Define the outline and holes of the data board that slides into the shelf in a steel sled and plugs straight into the backplane. Electronics fills in the circuit. Datum: slot centre plane and chassis rear face, mm.

The socket takes 84 contacts a side at 1.0 pitch. Its mouth is 330.1 in; the slot is 85.6 long, 1.8 wide and 8 deep, with a 1 mm flare round the mouth. The sled can float 0.8 sideways on its way in, and the board must still enter.

The sled is 127 wide inside, and its rear plate's inner face is 1.2 in. Its threaded posts for M3 stand 55 either side at 25, 170 and 296 in. The data chip sits on the centre plane, 170 in; its heat sink is held by two 3 mm pins, at 26.4 right, 188 in, and 26.4 left, 152 in. 2,000 a year.

Plugging the board's own edge into the backplane saves a connector, but then its outline has to do the aligning. The board is FR-4, 1.57 mm thick, which enters the 1.8 mm slot.

The body is 122 mm wide, 2.5 mm clear of the sled on each side, and starts 2 mm in. At 329.6 mm it steps down to a tongue 85.3 mm wide, which has 0.3 mm of play in the slot. The shoulder stops 0.5 mm short of the socket's mouth and the tongue's end 0.5 mm short of the slot's floor, so neither takes the push. The contacts overlap the slot over 7.5 mm.

The tongue's corners are cut back by 1.3 mm. With the socket's 1 mm flare and the play, that catches an offset of about 2.4 mm, three times the sled's float.

Eight 3.2 mm holes match the six posts and the two heat sink pins. Outer corners are rounded for handling.

The part in CadQuery (millimetres):

```python
"""Expander board."""

import cadquery as cq

SIDES = (-1, 1)
DEPTH = 476
CARD_T = 1.57
SLED_END = 303
CARD_W = 122
CARD_START = 2
CHIP_Y = 170
FIN_PITCH = 4.4
SINK_PIN = (6 * FIN_PITCH, 18)
FINGERS = 84
FINGER_L = 8
CARD_LEAD = 1.3
TRAY_END = -130
BACK_Y = DEPTH + TRAY_END - 2.5
BACK_T = 2.4
CARD_END = BACK_Y - BACK_T - 3.5
LID_HOLES, NOSE_HOLES = ([(s * 55, y) for s in SIDES for y in ys] for ys in ((25, CHIP_Y), (SLED_END - 7,)))
CARD_HOLES = LID_HOLES + NOSE_HOLES
SINK_PINS = [(s * SINK_PIN[0], s * SINK_PIN[1]) for s in SIDES]


def mirrored(half):
    return half + [(-x, y) for x, y in reversed(half)]


shoulder, tab = CARD_END - FINGER_L, FINGERS / 2 + 0.65
card = (
    cq.Workplane("XY")
    .polyline(mirrored([(CARD_W / 2, CARD_START), (CARD_W / 2, shoulder), (tab, shoulder), (tab, CARD_END - CARD_LEAD), (tab - CARD_LEAD, CARD_END)]))
    .close()
    .extrude(CARD_T)
)
# outer shoulder corners, roots of the finger tab, rear corners
card = card.edges("|Z").edges("<X or >X").edges(">Y").fillet(2)
card = (
    card.edges("|Z")
    .edges(cq.selectors.BoxSelector((-tab - 1, shoulder - 1, -1), (tab + 1, shoulder + 1, CARD_T + 1)))
    .fillet(0.5)
)
card = card.edges("|Z").edges("<Y").fillet(1)
card = (
    card.faces(">Z")
    .workplane(origin=(0, 0, 0))
    .pushPoints(CARD_HOLES + [(x, CHIP_Y + y) for x, y in SINK_PINS])
    .hole(3.2)
)

result = card
```
